Oil at up to 10.3 MPa and about 10 l/min leaves a pump through a hollow M14 bolt, and this piece leads it into a steel tube of 10 mm outside and 7 mm inside diameter at right angles to the bolt. The bolt has a 5 mm cross hole centred 8 mm below its head and clamps the piece between two copper rings, 14 × 20 × 1.5 mm; the tube begins 9 mm from the bolt's axis, level with the cross hole. It may be clamped at any angle, lives in an engine bay, and is needed 60,000 times a year.

The bolt fixes the width. Its cross hole lies 8 mm below the head, less 1.5 mm of copper, so the half width is 6.5 mm and the whole 13 mm.

Mild steel S235 turns and brazes easily, and is painted afterwards. The body is a 27 mm ball with two flats, turned from bar. Each flat is 23.7 mm across and carries the whole copper ring. A hole drilled radially into a ball has a level round mouth, so the tube's joint is equally deep all round.

A groove inside, 17 mm across and 6 mm wide, takes oil round the bolt whichever way its hole points.

The 10.1 mm socket ends 9 mm from the axis and holds the tube over 3.5 mm. Pressure pulls with 810 N on 110 mm² of braze, about 7 MPa.

The part in OpenSCAD (millimetres):

```openscad
// Banjo eye.

$fn = 96;

EYE_R = 13.5;
EYE_W = 13;
EYE_BORE = 14.1;
EYE_GROOVE = [17, 6];
EYE_SOCKET = 9;
LINE_D = 10;
LINE_WALL = 1.5;
BRAZE_GAP = 0.1;  // on precision tube, EN 10305-1

module eye() {
    rotate_extrude()
        difference() {
            intersection() {
                circle(r = EYE_R);
                translate([0, -EYE_W / 2]) square([1.5 * EYE_R, EYE_W]);
            }
            square([EYE_BORE, 2 * EYE_W], center = true);
            square(EYE_GROOVE, center = true);
        }
}

// Socket for the line, and its passage into the bore
module socket() {
    translate([EYE_SOCKET, 0, 0])
        rotate([0, 90, 0])
            cylinder(h = EYE_R, d = LINE_D + BRAZE_GAP);
}

module passage() {
    rotate([0, 90, 0])
        cylinder(h = EYE_R, r = LINE_D / 2 - LINE_WALL);
}

difference() {
    eye();
    socket();
    passage();
}
```
